This piece ties together the two uprights and two side plates of a welding positioner's frame, and closes its bottom against falling spatter. Measured from the floor and the frame's centre, the uprights' inner faces stand at ±305 mm and the side plates' inner faces at ±140 mm. Each upright has an arch up to 72 mm high. The side plates have a U-shaped opening 554 mm wide, its bottom at 133 mm, with 190 mm corners, and the piece must meet them outside that edge. A turning table dips to 210 mm above the floor at mid-span. When the tilt drive runs against its end stop, one upright is twisted against the other with 2,450 N m. 200 are needed a year.

The twist reaches the side plates as a pair of opposite forces, 2,450 / 0.28 = 8.8 kN. The trough has to keep those plates square and join them to both uprights.

I make it from one strip of 6 mm S235, 280 mm wide, laser-cut and rolled, then welded in. It weighs about 10 kg. Two 140 mm inside radii turn it up at the ends, so the seams along the side plates climb from the underside at 106 mm up to 262 mm, and the strip meets the uprights high above the floor. The last 10 mm at each end is straight and lies flat against the upright for its weld.

The underside clears the arches by 34 mm. The inner face lies at 112 mm, below the opening's edge, so the side plates stand proud of it all round and give a ledge for the fillet weld. Large curves also leave no corner at the uprights where spatter collects.

CAD program (CadQuery, mm):

```python
"""Trough."""

import cadquery as cq

FRAME_L = 650
UPRIGHT_W, UPRIGHT_T = 280, 20
TROUGH_T, TROUGH_Z, TROUGH_R, TROUGH_LIP = 6, 112, 140, 10
INNER_X = FRAME_L / 2 - UPRIGHT_T

TROUGH_TOP = TROUGH_Z + TROUGH_R + TROUGH_LIP
BEND_X = INNER_X - TROUGH_T - TROUGH_R
BEND_Z = TROUGH_Z + TROUGH_R
OUTER_R = TROUGH_R + TROUGH_T

result = (
    cq.Workplane("XZ")
    .moveTo(-INNER_X, TROUGH_TOP)
    .vLineTo(BEND_Z)
    .tangentArcPoint((OUTER_R, -OUTER_R))
    .hLineTo(BEND_X)
    .tangentArcPoint((OUTER_R, OUTER_R))
    .vLineTo(TROUGH_TOP)
    .hLine(-TROUGH_T)
    .vLineTo(BEND_Z)
    .tangentArcPoint((-TROUGH_R, -TROUGH_R))
    .hLineTo(-BEND_X)
    .tangentArcPoint((-TROUGH_R, TROUGH_R))
    .vLineTo(TROUGH_TOP)
    .close()
    .extrude(UPRIGHT_W / 2, both=True)
)
```
